Needed: a part that presses the roots of two quadcopter arms down on the lower deck. One serves the front pair, one the rear pair, so 10,000 a year.

Sizes in mm from the aircraft's centre, x toward the pair's own end:
- The arms are 6 thick and meet on the centre line. They leave at 55.5 degrees from x.
- M3 screws come up from below at (35.5, ±10), where they enter 6 mm posts that stand on this part.
- M3 screws also come up at (27.5, ±19.5). Nothing stands above them, and their threads must stay in place while an arm is changed.
- At the rear, two 4 mm battery leads, 4.9 either side of the centre line, cross this part and drop to the deck beyond x = 39.
- Full thrust pulls each screw with about 200 N.

I choose a flat plate, routed from 2 mm phenolic laminate, that spans both arms and reaches out along each as far as its neck.

The posts clamp it at the two inner screws, through 3.2 mm holes. The other two screws need threads of their own, so 4.2 mm holes take M3 broaching nuts with a 4.28 mm knurl. The nut sits on top and the screw pulls it down, so the load seats it. Its shank is 1.5 mm long and stays within the 2 mm plate, clear of the arm. Under its 6.3 mm flange, 200 N gives about 12 MPa.

The outer edge is cut back to x = 36 on the centre line, and the battery leads drop to the deck there. The front doesn't need this waist, but with it one shape serves both ends, turned by half a turn.

The model, in build123d:

```python
"""Clamp plate."""

import math
from build123d import *

MOTOR_X, MOTOR_Y = 109, 129
ARM_ANGLE = 55.5
SIDES = (-1, 1)
CLAMP_T = 2
M3_CLEAR = 3.2
ARM_POST = (35.5, 10)
ARM_NUT = (27.5, 19.5)
ARM_NECK, ARM_NECK_HALF = -128, 7.1
ARM_ROOT = [(25, 24.6, 2), (22.2, 19.8, 2), (29.5, 7, 3), (29.5, 0.1, 1), (37.5, 0.1, 1), (40.5, 6, 3), (40.5, 15.5, 3)]  # as it lies in the frame
CLAMP_WAIST = [(36, 0, 0), (36, 5.2, 1.5), (41.5, 9, 3)]  # the battery leads go down here
PRESS_NUT_HOLE = 4.2


def both_sides(half):
    """A whole outline from its left half."""
    return half + [(x, -y, *r) for x, y, *r in reversed(half) if y]


def rounded(corners, radius=0):
    """A polygon whose corners are rounded, each by its own radius or by the one given."""
    corners = [(Vector(c[0], c[1]), c[2] if len(c) > 2 else radius) for c in corners]
    if sum(a.cross(b).Z for (a, _), (b, _) in zip(corners, corners[1:] + corners[:1])) < 0:
        corners.reverse()
    turns = []
    for (before, _), (at, r), (after, _) in zip(corners[-1:] + corners, corners, corners[1:] + corners[:1]):
        a, b = (at - before).normalized(), (after - at).normalized()
        setback = r * math.tan(math.radians(a.get_angle(b)) / 2)
        turns.append((at - a * setback, at + b * setback, a, b))
    edges = []
    for (start, end, way_in, way_out), following in zip(turns, turns[1:] + turns[:1]):
        if (end - start).length > 1e-6:
            edges.append(Edge.make_tangent_arc(start, way_in, end))
        if (following[0] - end).dot(way_out) < -1e-6:
            raise ValueError(f"no room for the radius at {end}")
        if (following[0] - end).length > 1e-6:
            edges.append(Edge.make_line(end, following[0]))
    return Face(Wire(edges)).clean()


def across(*places):
    return [(x, side * y) for x, y in places for side in SIDES]


def turned(x, y, angle):
    c, s = math.cos(math.radians(angle)), math.sin(math.radians(angle))
    return x * c - y * s, x * s + y * c


def in_frame(u, w, *radius):
    x, y = turned(u, w, ARM_ANGLE)
    return (x + MOTOR_X, y + MOTOR_Y, *radius)


edge = [*CLAMP_WAIST, in_frame(ARM_NECK, -ARM_NECK_HALF, 1), in_frame(ARM_NECK, ARM_NECK_HALF, 1), *ARM_ROOT[:3], (ARM_ROOT[2][0], 0, 0)]
with BuildPart() as plate:
    with BuildSketch():
        add(rounded(both_sides(edge)))
    extrude(amount=CLAMP_T)
    with Locations(*across(ARM_POST)):
        Hole(M3_CLEAR / 2)
    with Locations(*across(ARM_NUT)):
        Hole(PRESS_NUT_HOLE / 2)

result = plate.part
```
